A 17 mm cable bundle comes straight up out of a robot's slewing joint and turns forward in a bend of 50 mm radius. Hold it just past the bend, so that it stays off a motor behind it while the joint turns 170 degrees each way.

Datum: the joint's axis at the top of a 72 mm flange; x right, y rearward, z up. The flange is 2.5 mm thick and has clearance holes at (21.9, ±21.9), over M3 threads in the gear's cover under it. The bundle runs in the plane x = 0 in a rubber-lined clip. The clip's tab lies flat against a face at x = 11, on that face's left, and takes an M4 screw at y = −29.2, z = 38.7. Only the screw's head side can be reached once the arm is built.

The motor fills the space behind y = −17 above z = 19. Loads are light: the tug and twist of the cables. 1,200 a year, indoors.

Two faces at right angles, one on the flange and one at the clip, make this a single-bend angle. It is 2 mm DC01, laser cut, bent on a 2 mm radius and zinc plated.

The foot is a strip from x = 17 to 27 and from y = −44 to 27, so both M3 screws hold it against the twist of the cables. The upright stands at its front end only. Its left face is at x = 11, where the clip puts the bundle in the plane x = 0.

The upright narrows to an eye of 7 mm radius round the clip's screw. Its rear edge at the eye is at y = −22, about 5 mm in front of the motor. A hollow corner of 2 mm radius leads from the foot into the upright.

Nobody can hold a nut behind the upright after assembly. The eye therefore has a 5.4 mm hole for a self-clinching M4 nut, pressed in on the bench.

The part in CadQuery (millimetres):

```python
"""Bend bracket. Its x = 0 is where the foot meets the bend, 15 to the right of the joint's axis; y and z are measured from the brief's datum."""

from math import acos, atan2, cos, degrees, hypot, radians, sin
import cadquery as cq


def ring(pcd, count, first=0.0, centre=(0, 0)):
    """The places of a bolt circle."""
    turns = [radians(first + 360 * k / count) for k in range(count)]
    return [(centre[0] + pcd / 2 * cos(t), centre[1] + pcd / 2 * sin(t)) for t in turns]


def toward(start, angle, length):
    return start[0] + length * cos(radians(angle)), start[1] + length * sin(radians(angle))


CLINCH_HOLE = {3: 4.2, 4: 5.4}
CLEAR = {2.5: 2.9, 3: 3.4, 4: 4.5, 5: 5.5}
GEAR_1 = dict(out=32, cover=3)
BUNDLE_D = {13: 17, 11: 16, 9: 14, 7: 12}
CLIP_WALL = 2.5
CLIP_REACH = 10
DECK_TOP = 158
BEND = dict(centre=(-45, 165), r=50, angle=62, lead=18.5, sheet=2)

about = lambda centre, places: [(u - centre[0], v - centre[1]) for u, v in places]


def clip_middle(d):
    return CLIP_REACH + d / 2, d / 2 + CLIP_WALL


LINER_1_SCREWS, LINER_1_FLANGE = ring(62, 4, -45), 2.5
BEND_END = toward(BEND["centre"], BEND["angle"], BEND["r"])
BEND_CLIP = toward(toward(BEND_END, BEND["angle"] + 90, BEND["lead"]), BEND["angle"], clip_middle(BUNDLE_D[13])[0])  # its screw
BEND_FOOT = (clip_middle(BUNDLE_D[13])[1] + 2 * BEND["sheet"], 0, DECK_TOP + GEAR_1["out"] + GEAR_1["cover"] + LINER_1_FLANGE)

t, front = BEND["sheet"], -39
screws = about(BEND_FOOT[:2], LINER_1_SCREWS[:2])
eye = (BEND_CLIP[0], BEND_CLIP[1] - BEND_FOOT[2])
corner = (front, 22)
y_min, y_max = front - 5, eye[0] + 7

# The foot, with a hollow curve of radius 2 beside the bend
foot = (
    cq.Workplane("XY")
    .moveTo(0, y_min)
    .lineTo(7, y_min)
    .threePointArc(toward((7, front), -45, 5), (12, front))
    .lineTo(12, screws[1][1])
    .threePointArc((7, screws[1][1] + 5), (2, screws[1][1]))
    .lineTo(2, y_max + 2)
    .threePointArc(toward((0, y_max + 2), -45, 2), (0, y_max))
    .close()
    .pushPoints(screws)
    .circle(CLEAR[3] / 2)
    .extrude(t)
)

# The bend, a quarter turn about a line 2 * t above the foot's underside
bend = (
    cq.Workplane("YZ")
    .moveTo(y_min, 0)
    .lineTo(y_max, 0)
    .lineTo(y_max, t)
    .lineTo(y_min, t)
    .close()
    .revolve(90, (0, 2 * t, 0), (1, 2 * t, 0))
)

# The upright; its sloping edge touches the rounds of the corner and the eye
run, rise = eye[0] - corner[0], eye[1] - corner[1]
slope = degrees(atan2(rise, run) + acos((5 - 7) / hypot(run, rise)))
upright = (
    cq.Workplane("YZ")
    .workplane(offset=-2 * t)
    .moveTo(y_min, 2 * t)
    .lineTo(y_max, 2 * t)
    .lineTo(y_max, eye[1])
    .threePointArc(toward(eye, slope / 2, 7), toward(eye, slope, 7))
    .lineTo(*toward(corner, slope, 5))
    .threePointArc(toward(corner, (slope + 180) / 2, 5), (y_min, corner[1]))
    .close()
    .pushPoints([eye])
    .circle(CLINCH_HOLE[4] / 2)
    .extrude(t)
)

result = foot.union(bend).union(upright)
```
